Dust and drips can fall through two slots in a robot's roof onto its control board, and this cover must shed them; 2,000 a year. Taking the robot's turning centre for X (ahead) and Y (left), the board spans X 38 to 140 and Y -28 to 42, and four M4 standoffs, whose tops are the height datum, stand at X 45 and 133, Y -21 and 35. The slots lie above X 55 to 67 and 115 to 127, up to Y 32; a larger power board, lower down, continues to Y 100 and must stay dry. Roof ribs hang 8.8 mm above the datum, and a finger must reach the antenna socket at (48, 12) with the cover on.

The cover carries nothing, so 1 mm aluminium sheet on the four standoffs is enough, laser cut and folded once.

It overhangs the control board by 5 mm at the front, the rear and the right, so drips fall clear of the board's edge. On the left the power board lies below. There a lip is folded up, 7 mm high, which turns drips back and still passes 1.8 mm under the roof's ribs.

The antenna socket needs an opening. A notch 18 mm wide runs in from the rear edge to X 53. It stops 2 mm short of the nearer slot, so nothing falls straight through it. But its edge is bare and lies over the control board, and if it stayed open, drips that land beside it could run in. So a patch of self-adhesive polyester film closes it, 30 x 30 mm and 0.2 mm thick, stuck on top from the rear edge to X 63 and centred on the notch. It holds on 10 mm of sheet ahead of the notch and 6 mm on each side, or 3 mm at the rounded mouth. It goes on once the antenna is plugged in, and peels off when a finger must reach the socket again; a fresh one then takes its place. Outer corners are rounded for the hands that work round it.

CAD program (OpenSCAD, mm):

```openscad
// Board cover.

$fn = 96;

CLEAR_M4 = 4.5;  // clearance hole, ISO 273 medium
BOARD_X0 = 38;
BOARD_X1 = 140;
BOARD_Y0 = -28;
CONTROL_Y1 = 42;
BOARD_MARGIN = 7;
COVER_T = 1;
COVER_EAVES = 5;
COVER_LIP_H = 7;
COVER_NOTCH = 18;
RADIO_AT = [52, 6];
COAX_AT = [RADIO_AT[0] - 4, RADIO_AT[1] + 6.3];

CORNER_R = 3;
NOTCH_R = 4;
LIP_R = 2;
eps = 0.01;

x0 = BOARD_X0 - COVER_EAVES;
x1 = BOARD_X1 + COVER_EAVES;
y0 = BOARD_Y0 - COVER_EAVES;

// The section of a strip that lies on y = 0 and bends up at x = 0, at an inner radius of its thickness.
module bent_strip(thickness, height) {
    polygon(concat(
        [[-thickness, 0]],
        [for (a = [-90 : 3.75 : 0]) 2 * thickness * [cos(a), 1 + sin(a)]],
        [[2 * thickness, height], [thickness, height]],
        [for (a = [0 : -3.75 : -90]) thickness * [cos(a), 2 + sin(a)]],
        [[-thickness, thickness]]
    ));
}

// A flange along x, bent up from the edge y = 0 of a flat that lies on z = 0, with rounded top corners.
module flange(length, thickness, height, radius) {
    intersection() {
        translate([-eps, 0, 0])
            rotate([90, 0, 90])
                linear_extrude(length + 2 * eps)
                    bent_strip(thickness, height);
        translate([0, 2 * thickness + eps, 0])
            rotate([90, 0, 0])
                linear_extrude(3 * thickness + 2 * eps)
                    hull() {
                        translate([0, -eps])
                            square([length, eps]);
                        for (x = [radius, length - radius])
                            translate([x, height - radius])
                                circle(radius);
                    }
    }
}

module flat() {
    intersection() {
        translate([x0, y0])
            square([x1 - x0, CONTROL_Y1 - y0]);
        // the blank runs on past the bend, so that only the front and notch corners are rounded
        offset(r = CORNER_R) offset(delta = -CORNER_R)
            difference() {
                translate([x0, y0])
                    square([x1 - x0, CONTROL_Y1 - y0 + 3 * CORNER_R]);
                // a finger reaches the antenna's socket here; a patch of film closes it afterwards
                translate([x0, COAX_AT[1]])
                    offset(r = NOTCH_R)
                        square([2 * (COAX_AT[0] + 5 - x0 - NOTCH_R), COVER_NOTCH - 2 * NOTCH_R], center = true);
            }
    }
}

difference() {
    union() {
        linear_extrude(COVER_T)
            flat();
        // keeps drips off the power board
        translate([x0, CONTROL_Y1, 0])
            flange(x1 - x0, COVER_T, COVER_LIP_H, LIP_R);
    }
    for (x = [BOARD_X0 + BOARD_MARGIN, BOARD_X1 - BOARD_MARGIN],
         y = [BOARD_Y0 + BOARD_MARGIN, CONTROL_Y1 - BOARD_MARGIN])
        translate([x, y, -eps])
            cylinder(d = CLEAR_M4, h = COVER_T + 2 * eps);
}
```
